A membrane keypad sits in the sloping ABS cover of an instrument. This piece joins cover, key film and switch board. Sizes are in mm from the keypad's centre.
- Cover opening: 174 x 64; posts under the cover stand 102 to either side.
- Film: 171 x 61 polyester, flush with the cover's underside. Keys are 11 high and rise 0.45.
- Key rows are at y ±7.5 and ±22.5: 18 wide at x ±45; 10 wide at x 0 and, in the upper three rows, at x ±15; 18 wide at x ±21 in the lowest row.
- Under each key the film must flex freely by 0.4, at about 3 N.
- Board: 180 x 70 x 1.6, with switches 4.3 high and 3.2 holes at (±62, ±29) and (±30, 0). It must be removable.
- No fastener may touch the film.
- 150 a year.

Thickness comes first. The film's keys stand 0.45 mm up and the switches are 4.3 mm high, so a 4 mm frame leaves 0.15 mm between key and switch. A flat sheet of that thickness is all the part needs to be. It is milled from ABS, which bonds well to the ABS cover; a laser would melt the edges and give off hydrogen cyanide. A 3 mm cutter can follow the windows' 2 mm corners.

At 190 x 72 mm it overlaps the cover's opening by 8 mm at the ends and 4 mm above and below, for glue. Rather than a hole for each key, it has three wide windows, one for each group, so the film spans them freely and bends at a light touch. The bars between the windows carry the film.

The board has to come off again, and threads cut in ABS wear. Six holes of 4 mm, drilled after cutting, take brass M3 inserts 3 mm long. A screw that ends inside its insert stays at least 1 mm below the film.

The part in build123d (millimetres):

```python
"""Key frame."""

from build123d import *

INSERT_D = 4
KEY_FRAME = (190, 72, 4)
KEY_WINDOWS = [(0, 0, 52, 58), (0, -22, 63, 14), (-46.5, 0, 24, 58), (46.5, 0, 24, 58)]  # x, y, width, height
KEY_SCREWS = [(x, y) for x in (-62, -30, 30, 62) for y in ((-29, 29) if abs(x) > 40 else (0,))]

with BuildPart() as frame:
    with BuildSketch():
        RectangleRounded(*KEY_FRAME[:2], 3)
        for x, y, width, high in KEY_WINDOWS:  # the film spans each group of keys freely, so a key takes about 3 N
            with Locations((x, y)):
                RectangleRounded(width, high, 2, mode=Mode.SUBTRACT)
        with Locations(*KEY_SCREWS):
            Circle(INSERT_D / 2, mode=Mode.SUBTRACT)
    extrude(amount=KEY_FRAME[2])

result = frame.part
```
